Inside a robot's elbow, a hollow shaft drives a strain-wave reducer's input at up to 2,000 rpm and 2.8 N m, and this part couples them without forcing the input sideways, since the shaft is held only by a bearing at its far end. Measured from the input's end face, which is 42 mm across with six M3 threads 5.5 mm deep on a 35.5 mm circle, the shaft is 27.96 mm in diameter and has a 3 × 3 × 10 mm key, 1.2 mm proud and centred 7.5 mm behind the face. The reducer's fixed cover lies 6 mm ahead, a fixed 45 mm tube begins 17.5 mm behind, the space around is about 88 mm across, and 300 are needed a year.

The shaft must slide and tilt a little, so the hub is fixed to the reducer's input and only keyed to the shaft. Its 28 mm bore leaves 0.04 mm of play.

It is turned from C45 bar, broached for the key and drilled with six 3.4 mm holes. A 42 mm recess, 2 mm deep, centres it on the input; its rim is 47 mm outside and stays 4 mm clear of the reducer's cover.

The body is 11 mm long. With 3 mm screw heads it ends 14 mm behind the face, 3.5 mm short of the fixed tube.

At 14 mm radius, 2.8 N m is 200 N on the key. Over 7 mm of straight flank, 1.2 mm high, that is 24 MPa. The keyway lies midway between two screw holes, where the wall is thickest.

The part in build123d (millimetres):

```python
"""J4 hub."""

import math
from typing import NamedTuple
from build123d import *

STOCK = 3
LEAD = 0.5  # lead-in of seats and spigots
SLOT_TRAVEL = 1
KEYWAYS = {3: (1.8, 1.4), 5: (3, 2.3), 6: (3.5, 2.8)}  # DIN 6885, by the key's width: depth in the shaft and in the hub
PITCH = {2.5: 0.45, 3: 0.5, 4: 0.7, 5: 0.8, 6: 1, 8: 1.25, 10: 1.5, 12: 1.75, 16: 2, 20: 2.5}
CLEAR = {3: 3.4, 4: 4.5, 5: 5.5, 6: 6.6, 8: 9, 10: 11, 12: 13, 16: 18, 20: 22}
DRILL_POINT = 140


def polar(r, angle):
    return r * math.cos(math.radians(angle)), r * math.sin(math.radians(angle))


def ring(pcd, count, start=0):
    return [polar(pcd / 2, start + 360 * k / count) for k in range(count)]


def under(z, x=0, y=0):
    return Seat(Plane((x, y, z), (1, 0, 0), (0, 0, -1)), -1)


class Seat(NamedTuple):
    """A machined face: its plane looks out of the metal."""
    plane: Plane
    hand: int

    def spots(self, points=((0, 0),), lift=0):
        return [self.plane.location * Pos(u, v * self.hand, lift) for u, v in points]

    def place(self, lift=0):
        return self.spots(lift=lift)[0]

    def sunk(self, depth):
        return Seat(self.plane.offset(-depth), self.hand)


class Holes(NamedTuple):
    """Drilled, tapped or reamed holes, or slots for dowels. depth: of the full size; head: diameter and depth of a counterbore; way: the angle that a slot runs at."""
    face: Seat
    at: list
    kind: str
    d: float
    depth: float
    head: tuple = None
    fine: float = None
    point: float = DRILL_POINT
    way: float = 0

    @property
    def pitch(self):
        return self.fine or PITCH[self.d]

    @property
    def drill(self):
        return self.d if self.kind == "drill" else round(self.d - self.pitch + 0.01 if self.kind == "tap" else self.d - 0.2, 1)

    @property
    def drilled(self):
        return self.depth + (0 if self.kind == "drill" else 2 * self.pitch if self.kind == "tap" else 0.5)

    @property
    def tip(self):
        return self.drilled + self.drill / 2 / math.tan(math.radians(self.point / 2))

    def profile(self):
        mouth = [(self.head[0] / 2, STOCK), (self.head[0] / 2, -self.head[1]), (self.d / 2, -self.head[1])] if self.head else [(self.d / 2, STOCK)]
        pilot = [(self.drill / 2, -self.depth), (self.drill / 2, -self.drilled)] if self.kind != "drill" else []
        return [(0, STOCK), *mouth, (self.d / 2, -self.depth), *pilot, (0, -self.tip)]

    def slots(self):
        return slots(self.d, SLOT_TRAVEL, self.at, self.way) if self.kind == "slot" else []


GROOVE_W = 3.4
GROOVE_DEPTH = 2


def turned(profile):
    """A solid of revolution about z, from its (radius, z) outline."""
    with BuildPart() as part:
        with BuildSketch(Plane.XZ):
            Polygon(*profile, align=None)
        revolve(axis=Axis.Z)
    return part.part


def machine(features):
    """Cuts holes, bores and grooves from the part that is being built."""
    for feature in features.values():
        tool = turned(feature.profile())
        add([spot * tool for spot in feature.face.spots(feature.at)], mode=Mode.SUBTRACT)
        if isinstance(feature, Holes):
            skim({k: (feature.face.sunk(feature.depth), slot, feature.depth + STOCK) for k, slot in enumerate(feature.slots())})


def skim(faces, above=12):
    """Takes the stock off the machined faces of the part that is being built."""
    for face, shape, *reach in faces.values():
        shape = shape if face.hand > 0 else -shape.mirror(Plane.XZ)
        add(prism(shape, face.plane, 0, reach[0] if reach else above), mode=Mode.SUBTRACT)


def outline(points, radius=0):
    with BuildSketch() as sketch:
        Polygon(*points, align=None)
        if radius:
            fillet(sketch.vertices(), radius)
    face = sketch.sketch.face()
    return face if face.normal_at().Z > 0 else -face


def oblong(u0, u1, v0, v1, radius=0):
    return outline([(u0, v0), (u1, v0), (u1, v1), (u0, v1)], radius)


def prism(shape, plane, start, end):
    return Solid.extrude(plane.offset(start) * shape, plane.z_dir * (end - start))


SW25_IN = 42
SW25_IN_HOLES = ring(35.5, 6, 30)


def slots(d, travel, points, angle=0):
    with BuildSketch() as sketch:
        SlotCenterToCenter(travel, d, rotation=angle)
    return [sketch.sketch.face().moved(Pos(*at)) for at in points]


class Round(NamedTuple):
    outside: list
    inside: list
    cuts: dict = {}
    keys: tuple = ()  # (shaft's radius, z of the key's middle), on the +x side
    cone: tuple = ()  # (diameter, length) of the +z end, where a lip seal slides on
    grooves: tuple = ()  # (diameter, z) of O-rings on the outside

    def skin(self, lead=LEAD):
        points = contour(self.outside, 1, lead)
        (r, _), (_, end) = points[-2:]
        return points[:-2] + [(r, end - self.cone[1]), (self.cone[0] / 2, end)] if self.cone else points


def contour(steps, way, lead=LEAD):
    """The (radius, z) line along steps, with a lead-in on each corner that stands out. way: 1 outside, -1 in a bore."""
    points = []
    for k, (d, z0, z1) in enumerate(steps):
        r = d / 2
        free = [not 0 <= i < len(steps) or (d - steps[i][0]) * way > 2.5 * lead for i in (k - 1, k + 1)]
        points += [(r - way * lead, z0), (r, z0 + lead)] if free[0] and lead else [(r, z0)]
        points += [(r, z1 - lead), (r - way * lead, z1)] if free[1] and lead else [(r, z1)]
    return points


KEY, KEY_L = 3, 10  # the key's width and length: a small key, shallow enough for the hollow shaft


def key_plan(width=KEY, length=KEY_L, z=0):
    """A key's outline on the side of a shaft along z."""
    with BuildSketch() as sketch:
        with Locations((0, z)):
            SlotOverall(length, width, rotation=90)
    return sketch.sketch.face()


def keyway(bore, width, z0, z1):
    """Broaches the hub that is being built, on its +x side."""
    add(prism(oblong(0, bore / 2 + KEYWAYS[width][1], -width / 2, width / 2), Plane.XY, z0, z1), mode=Mode.SUBTRACT)


def lathe(piece, lead=LEAD):
    low, high = piece.outside[0][1], piece.outside[-1][2]
    with BuildPart() as part:
        add(turned(piece.skin(lead) + (contour(piece.inside, -1, lead)[::-1] or [(0, high), (0, low)])))
        for r, z in piece.keys:
            add(prism(key_plan(z=z), Plane.YZ, r - KEYWAYS[KEY][0], r + 1), mode=Mode.SUBTRACT)
        for d, z in piece.grooves:
            add(turned([(d / 2 + 1, z - GROOVE_W / 2), *ring_groove(d / 2, z, 1)[1:3], (d / 2 + 1, z + GROOVE_W / 2)]), mode=Mode.SUBTRACT)
        machine(piece.cuts)
    return part.part


J4_SHAFT_D = 28
J4_HUB_T = 11
J4_HUB = Round([(47, -2, J4_HUB_T)], [(SW25_IN, -2, 0), (J4_SHAFT_D, 0, J4_HUB_T)], {"screw holes": Holes(under(0), SW25_IN_HOLES, "drill", CLEAR[3], J4_HUB_T + 1)})


def ring_groove(r, z, way):
    """Outline points of an O-ring's groove in a spigot of radius r, run through upward."""
    return [(r, z - GROOVE_W / 2), (r - GROOVE_DEPTH, z - GROOVE_W / 2), (r - GROOVE_DEPTH, z + GROOVE_W / 2), (r, z + GROOVE_W / 2)][::way]


with BuildPart() as hub:
    add(lathe(J4_HUB))
    keyway(J4_SHAFT_D, KEY, 0, J4_HUB_T)

result = hub.part
```
